This gear drives the output of a servo and sees the train's highest tooth load: 116 N at the pitch circle at stall. It runs on a fixed 1.5 mm pin between a gear end at z = 0, the datum, and a ceiling at z = 5.2. Keep 0.1 of end play at each.

On one side, 6.0 away, its driver has 10 teeth, module 0.25, shift +0.4, thinned 0.01. Those teeth are free from z = 2.0 to 5.1; below them is a hub 7.2 across.

Opposite, 6.9 away, it drives the output wheel: 35 teeth, module 0.3, shift -0.4, thinned 0.01, z = 0.1 to 3.1, 10.86 across. Above that wheel the output shaft is 3.6 thick up to z = 5.2. A stop lug 2 wide stands on the wheel from shaft to rim, up to z = 4.9 at the rim; at mid-travel it points away from this gear, and it turns 90 degrees each way at most.

Teeth are 20 degrees, with mesh thinning of 0.03 and 0.025. About 290 rpm, in grease; 20,000 a year. No hobs exist here for such fine teeth, nor honing under 3 mm.

Centres of 6.0 at module 0.25 leave 38 teeth for the wheel, and 6.9 at module 0.3 leave 11 for the pinion.

The wheel, 9.8 across, overlaps the output wheel in plan, so it has to lie above it. It occupies z = 3.45 to 4.95: 0.35 over the output teeth, within the driver's free length, and 0.2 clear of the 3.6 shaft. It is 1.5 wide. The stop lug shares its height, but stays more than 1 mm away even at the ends of its travel.

The pinion's teeth run the whole way from z = 0.1 to the top of the wheel, so the output wheel meshes over its full 3 mm. The +0.4 shift thickens their roots for the 116 N.

The material is 16MnCr5, metal injection moulded in one piece. The bore is reamed to 1.515, and case-hardening follows, since a hard bore could not be honed here. A hub 3.2 across stands 0.15 above the wheel, so that only this small face rubs on the ceiling.

CAD program (FreeCAD, mm):

```python
"""Gear 3. Here z = 0 is the gear's lower end, which lies at z = 0.1 from the brief's datum."""

import math
import FreeCAD as App
import Part
from FreeCAD import Vector


class Gear:
    def __init__(self, module, teeth, shift, addendum, thinned):
        self.module = module
        self.teeth = teeth
        self.shift = shift
        self.addendum = addendum
        self.thinned = thinned


LEAD_IN = 0.15
WHEEL_3 = Gear(0.25, 38, -0.4, 1, 0.02)
PINION_3 = Gear(0.3, 11, 0.4, 0.9, 0.015)
PRESSURE_ANGLE = 20
DEDENDUM = 1.25
ROOT_FILLET = 0.38  # in modules, as on the basic rack of ISO 53


def tip_d(gear):
    return gear.module * (gear.teeth + 2 * (gear.shift + gear.addendum))


def root_d(gear):
    return gear.module * (gear.teeth + 2 * (gear.shift - DEDENDUM))


MIDDLE_PIN = 1.5
RUNNING = 0.015
THRUST_H = 0.15
GEAR_3_H = 5
WHEEL_3_W = 1.5
HUB_D = 3.2


def flank(gear):
    """Radius and half angle of a tooth at both ends of its root fillet, and at the foot, middle and tip of its involute."""
    alpha = math.radians(PRESSURE_ANGLE)
    pitch = gear.module * gear.teeth / 2
    base, root, tip = pitch * math.cos(alpha), root_d(gear) / 2, tip_d(gear) / 2
    thick = gear.module * (math.pi / 2 + 2 * gear.shift * math.tan(alpha)) - gear.thinned
    involute = lambda a: math.tan(a) - a
    half = lambda r: thick / (2 * pitch) + involute(alpha) - involute(math.acos(min(base / r, 1)))
    spread = math.asin(ROOT_FILLET * gear.module / (root + ROOT_FILLET * gear.module))
    blend = (root + ROOT_FILLET * gear.module) * math.cos(spread)
    foot = max(base, blend)
    radii = ([blend] if blend < foot else []) + [foot, (2 * foot + tip) / 3, tip]
    return [(root, math.degrees(half(blend) + spread))] + [(r, math.degrees(half(r))) for r in radii]


def polar(radius, degrees):
    return Vector(radius * math.cos(math.radians(degrees)), radius * math.sin(math.radians(degrees)), 0)


def teeth(gear):
    """Section of a spur gear with a tooth on +x."""
    side, step = flank(gear), 360 / gear.teeth
    (root, root_half), (tip, _) = side[0], side[-1]
    up, down = ([polar(r, way * a) for r, a in side] for way in (-1, 1))
    fillet = ROOT_FILLET * gear.module
    tooth = []
    for way, points in ((-1, up), (1, down)):
        center = polar(root + fillet, way * root_half)
        middle = center + ((points[0] + points[1]) * 0.5 - center).normalize() * fillet
        tooth.append(Part.Arc(points[0], middle, points[1]).toShape())
        tooth.append(Part.Arc(*points[-3:]).toShape())
        if len(points) > 4:
            tooth.append(Part.LineSegment(*points[1:3]).toShape())
    tooth.append(Part.Arc(up[-1], Vector(tip, 0, 0), down[-1]).toShape())
    tooth.append(Part.Arc(down[0], polar(root, step / 2), polar(root, step - root_half)).toShape())
    edges = [edge.rotated(Vector(0, 0, 0), Vector(0, 0, 1), k * step) for k in range(gear.teeth) for edge in tooth]
    return Part.Face(Part.Wire(Part.sortEdges(edges)[0]))


bore = MIDDLE_PIN + RUNNING
wheel_top = GEAR_3_H - THRUST_H

wheel = teeth(WHEEL_3).translated(Vector(0, 0, wheel_top)).extrude(Vector(0, 0, -WHEEL_3_W))
pinion = teeth(PINION_3).extrude(Vector(0, 0, wheel_top - WHEEL_3_W))
hub = Part.makeCylinder(HUB_D / 2, THRUST_H, Vector(0, 0, wheel_top))
gear = wheel.fuse([pinion, hub]).removeSplitter()

# 90 degree countersink at the lower end, as deep as its radius
sink_r = MIDDLE_PIN / 2 + LEAD_IN
gear = gear.cut(Part.makeCylinder(bore / 2, GEAR_3_H))
gear = gear.cut(Part.makeCone(sink_r, 0, sink_r))

result = gear
Part.show(result)
```
